A robot's column rises 600 mm out of a cabinet and takes a 22 mm vacuum hose with it. This part leads the hose through the roof, moving with the column. Its upper end is held level in a 28.1 mm socket, 60 mm deep. From the socket's mouth the hose must go 160 mm sideways and then straight down through a brush grommet in the roof, with a clear bore of 68 mm. At the bottom of the stroke the roof lies 74 mm under the socket's axis, at the top 674 mm. The part may never leave the grommet, or the hose would chafe on its rim. The hose should not bend tighter than 60 mm. Dust and carton fibres are about. The product uses one, so 300 a year.

A bent steel tube does this in one piece. I use 28 × 1.5 mm precision tube: it fits the socket and leaves 25 mm inside for a 22 mm hose.

The bend is squeezed between two limits. The hose wants at least 60 mm, and at the bottom of the stroke there are only 74 mm between socket axis and roof. A centreline radius of 66 mm satisfies both, with the straight leg starting 8 mm above the roof.

The vertical leg is 650 mm straight after the bend, so the end hangs 716 mm under the socket's axis. With the column right up it still reaches 42 mm below the roof.

The level leg is 220 mm to the corner, 60 mm of it bonded in the socket. In the grommet the tube has 20 mm of room all round, so ordinary bending tolerances will do. The inner edges at both ends of the tube are rounded to 0.5 mm: the hose flexes over the lower one whenever the column moves, and would chafe on a square edge.

Black paint keeps off rust, except on the 60 mm that go into the socket. That end is masked and stays bare: paint of 0.06 mm on each side would take 0.12 mm, more than the socket's 0.1 mm of play, and the adhesive would hold only to the paint.

The model, in CadQuery:

```python
"""Riser. From its end in the socket, 60 mm inside the mouth, along x, then down; z = 0 is the socket's axis."""

import cadquery as cq

GUIDE_X = 37
GUIDE_L = 113
RISER, RISER_WALL, RISER_LAP, RISER_BEND, RISER_DROP = 28, 1.5, 60, 66, 650  # the tube that takes the hose through the roof
RISER_X = 310
RISER_EDGE = 0.5  # radius of the inner edges at both ends, as the hose flexes over the lower one
RISER_REACH = RISER_X - GUIDE_X - GUIDE_L + RISER_LAP

path = (
    cq.Workplane("XZ")
    .moveTo(0, 0)
    .lineTo(RISER_REACH - RISER_BEND, 0)
    .tangentArcPoint((RISER_REACH, -RISER_BEND), relative=False)
    .lineTo(RISER_REACH, -RISER_BEND - RISER_DROP)
)

piece = (
    cq.Workplane("YZ")
    .circle(RISER / 2)
    .circle(RISER / 2 - RISER_WALL)
    .sweep(path)
    .faces("<X or <Z")
    .edges(cq.selectors.RadiusNthSelector(0))
    .fillet(RISER_EDGE)
)

result = piece
```
